The main roller of a robot vacuum carries two wiping blades, set opposite each other between rows of bristles; design the blade. That is 600,000 a year.

Measure radii from the roller's axis, and lengths from the blade's end away from the gearbox. The core is 25 mm across and 152.6 mm long, with a 2 mm wall that can spare 0.8 mm for a seat. The blade should sweep a 40 mm circle, which dips 1 mm below the floor's level, in a housing of 21.3 mm radius. A fixed comb of 12 teeth, each 1.4 mm wide, reaches in to a radius of 18.4 mm. The first tooth stands 8 mm from the end, the rest follow every 12 mm. The roller turns at 1,260 rpm over tile joints, grit and damp crumbs. A blade that hits the floor along its whole length at once would be too loud.

At 1,260 rpm the tip passes at 2.6 m/s, so the blade must bend over grit and meet the floor gradually. It is EPDM, 1.8 mm thick, pressed in a heated mould whose halves meet along its shape.

Seen along its radius it is a shallow V, 150.6 mm long, with its middle 8 mm round the roller from its ends. At the 20 mm tip radius that spreads each contact over about 23° of turn, and the bend stiffens the blade along its length.

It reaches from a radius of 11.8 mm to 20 mm. The inner 0.7 mm sits glued in a groove in the core, which keeps 1.3 mm of wall.

Twelve notches let the comb's teeth through. Each is 2.8 mm wide, 0.7 mm clear on either side, and is cut down to 16.8 mm above the axis, at least 1 mm short of the teeth. Their inner corners are rounded by 0.5 mm against tearing.

CAD program (build123d, mm):

```python
"""Roller blade. The roller's axis is z, and the blade stands out from it toward -y. Its end away from the gearbox, from which the brief measures, lies at z = -82."""

from build123d import *

DRAFT = 1
ROLLER_D = 40
CORE_D = 25
VEE, VEE_X = 4, (-82, 68.6)
COMB_X, COMB_R, COMB_T = range(-74, 64, 12), 18.4, 1.4  # its teeth dip 1.5 mm in between the tufts, and pass through notches in the blades


def rect(x0, x1, y0, y1, r=0):
    with BuildSketch() as sketch:
        with Locations(((x0 + x1) / 2, (y0 + y1) / 2)):
            RectangleRounded(abs(x1 - x0), abs(y1 - y0), r) if r else Rectangle(abs(x1 - x0), abs(y1 - y0))
    return sketch.face()


def poly(*corners, r=0):
    """A polygon of (x, y) or (x, y, corner radius); r rounds the corners that have none."""
    with BuildSketch() as sketch:
        Polygon(*[c[:2] for c in corners], align=None)
        for c in corners:
            if radius := c[2] if len(c) > 2 else r:
                fillet(sketch.vertices().sort_by_distance((c[0], c[1], 0))[0], radius)
    return sketch.face()


def prism(outline, z0, z1, taper=DRAFT, on=Plane.XY, end=0, root=0):
    """The outline at z0, drawn to z1 and narrowing by the taper on the way. end rounds its far edge; root is its fillet to the face that it stands on."""
    way = (0, 0, 1 if z1 > z0 else -1)
    with BuildPart() as block:
        extrude(outline, amount=abs(z1 - z0), dir=way)
        if taper:
            draft([face for face in block.faces() if abs(face.normal_at().Z) < 0.5], Plane((0, 0, 0), z_dir=way), taper)
        if end:
            fillet(block.faces().sort_by(Axis((0, 0, 0), way))[-1].edges(), end)
        if root:
            extrude(rect(-200, 200, -200, 200), amount=-1, dir=way)
            fillet(block.faces().sort_by(Axis((0, 0, 0), way)).filter_by(Plane.XY)[1].inner_wires()[0].edges(), root)
            split(bisect_by=Plane((0, 0, 0), z_dir=way))
    return on.location * Pos(0, 0, z0) * block.part


def pad(outlines, z0, z1, taper=DRAFT, on=Plane.XY, mode=Mode.ADD, **radii):
    add([prism(o, z0, z1, taper, on, **radii) for o in (outlines if isinstance(outlines, list) else [outlines])], mode=mode)


def pocket(outlines, z0, z1, taper=DRAFT, on=Plane.XY, **radii):
    pad(outlines, z0, z1, taper, on, Mode.SUBTRACT, **radii)


def spun(*profile, at=(0, 0), on=Plane.XY):
    """A profile of (radius, z) or (radius, z, corner radius), revolved about z."""
    with BuildPart() as block:
        revolve(Plane.XZ * poly(*profile), Axis.Z)
    return on.location * Pos(*at) * block.part


FRONT = Plane.XZ  # sketch (x, z), depth toward the front
SIDE = Plane.YZ  # sketch (y, z), depth along x


def vee(thickness):
    """The V of a blade or bristle row, seen along its radius."""
    (a, b), middle = VEE_X, sum(VEE_X) / 2
    line = [(-VEE, a), (VEE, middle), (-VEE, b)]
    return poly(*[(x + thickness / 2, z) for x, z in line], *[(x - thickness / 2, z) for x, z in line[::-1]])


def fin(thickness, root_d, tip_d):
    return prism(vee(thickness), 5, 25, 0, FRONT) & spun((root_d / 2, -100), (tip_d / 2, -100), (tip_d / 2, 100), (root_d / 2, 100))


with BuildPart() as part:
    add(fin(1.8, CORE_D - 1.4, ROLLER_D))
    pocket([rect(-25, 1.6 - COMB_R, x - COMB_T, x + COMB_T, 0.5) for x in COMB_X], -10, 10, 0, SIDE)

result = part.part
```
